At the tail of a forklift a 30 mm tow pin drops through a 32 mm hole in a 25 mm thick plate. Below that plate something must hold the pin's lower end, so that the pin isn't bent by a drawbar pulling on one end only. Measured from the plate's underside, the drawbar eye takes up to 50 mm of height, and the pin's securing clip sits 90 mm down. The eye is up to 90 mm across and comes in from behind. Pull reaches 11 kN, the most that the truck's own drive can give. The counterweight leaves a gap 200 mm wide here. It lives outdoors, close to the ground, and 200 are needed a year.

With the eye between two supports, they share the pull. A thin eye that lies on the lower one loads it with most of that, so it is sized for the full 11 kN. An L shape does this: one leg hangs from the plate in front of the eye, and the other runs back under it. That is a length of rolled S355 angle, 120 x 120 x 15 mm, sawn to 130 mm, one leg cut down to 80 mm, drilled once and welded on.

The 80 mm leg leaves 65 mm of clear height for the eye and ends 10 mm above the clip's axis. The 32 mm hole matches the plate's and lies 70 mm from the angle's back, so 55 mm is free between the pin's axis and the upright leg, against the eye's 45 mm radius.

The pull acts 72.5 mm below the weld. 11 kN x 72.5 mm on a section of 130 x 15 mm gives about 164 MPa, under half of S355's yield.

The part in CadQuery (millimetres):

```python
"""Tow jaw."""

import cadquery as cq

TOW_Y = 2000
TOW_JAW = (120, 80, 15)
TOW_JAW_L = 130
TOW_JAW_Y = 1930
TOW_HOLE = 32

reach, drop, t = TOW_JAW
jaw = (
    cq.Workplane("YZ")
    .polyline([(0, 0), (0, -drop), (reach, -drop), (reach, t - drop), (t, t - drop), (t, 0)])
    .close()
    .extrude(TOW_JAW_L / 2, both=True)
    .faces("<Z")
    .workplane(origin=(0, TOW_Y - TOW_JAW_Y, -drop))
    .hole(TOW_HOLE)
)

result = jaw
```
